- Joins a coffee grinder's crank arm to its vertical shaft.
- Datum: underside of the arm, z = 0, on the shaft axis.
- Arm: steel, 3 mm thick, with a double-D hole 14 mm across the round and 10 mm across the flats.
- Shaft: 7.98 mm, with two flats 5.9 mm apart, running right through. It must slide out by hand for cleaning.
- Below, the hub runs on a washer 16 mm across whose top is at z = -8.5.
- Above, a threaded steel insert 13 mm across rests on the hub at z = 4 and hangs the shaft's thrust on it: up to 18 N of spring force plus the pull of the beans.
- Loads: 4 N m of torque at a jam. 30 N leaning on a knob 111.5 mm out tips the arm with 3.3 N m.
- 50,000 needed yearly.

Rocking decides the length. The bore slides on the shaft with about 0.12 mm of play. Over 12.5 mm that lets the knob move about 1 mm up and down. If the 3 mm arm alone guided the shaft, it would be about 4.5 mm.

The hub is a sleeve 14 mm across with a flange of 18 × 2 mm under the arm. A double-D spigot fills the arm's hole and is riveted over it, with a head 1 mm high that laps the hole by 0.8 mm. The head is flat, because the insert rests on it. Stainless 304 is ductile enough to rivet, and moulding it from powder gives the double-D bore and spigot without milling.

At a jam the spigot's flats press on the arm with about 83 MPa at their edges, if the pressure grows evenly from the middle. Riveting is done on a mandrel, so that the bore keeps its shape.

The model, in CadQuery:

```python
"""Crank hub. Riveted on a mandrel: the spigot swells into the arm's hole, and its flat head carries the shaft's thrust."""

from math import radians, tan
import cadquery as cq

WALL, DRAFT, PLAY = 2, 0.5, 0.1
THREAD_D = 8
FLATS = 6
BLADE_T = 3
SLEEVE_D = 14
SLEEVE_L = 8.5
SPIGOT_FLATS, SLEEVE_FLANGE_D, HUB_HEAD_LAP, HUB_HEAD_H = 10, 18, 0.8, 1


def lean(height, angle=DRAFT):
    return height * tan(radians(angle))


def keyhole(height, d=THREAD_D + PLAY, flats=FLATS):
    """A double-D; without sizes, the hole that slides on the shaft's flats."""
    return (
        cq.Workplane("XY")
        .circle(d / 2)
        .extrude(height)
        .intersect(cq.Workplane("XY").rect(2 * d, flats).extrude(height))
    )


def crank_sleeve():
    """What lies of the hub under the arm, without its bore."""
    flange, body = SLEEVE_FLANGE_D / 2, SLEEVE_D / 2
    return (
        cq.Workplane("XZ")
        .polyline([
            (0, 0),
            (flange, 0),
            (flange, -WALL),
            (body, -WALL),
            (body - lean(SLEEVE_L), -SLEEVE_L),
            (0, -SLEEVE_L),
        ])
        .close()
        .revolve(360, (0, 0, 0), (0, 1, 0))
        # the corner between flange and body
        .edges(cq.selectors.RadiusNthSelector(1))
        .fillet(0.5)
    )


spigot = keyhole(BLADE_T, SLEEVE_D, SPIGOT_FLATS)
head = keyhole(HUB_HEAD_H, SLEEVE_D + 2 * HUB_HEAD_LAP, SPIGOT_FLATS + 2 * HUB_HEAD_LAP)
bore = keyhole(2 * SLEEVE_L).translate((0, 0, -SLEEVE_L))

result = (
    crank_sleeve()
    .union(spigot)
    .union(head.translate((0, 0, BLADE_T)))
    .cut(bore)
)
```
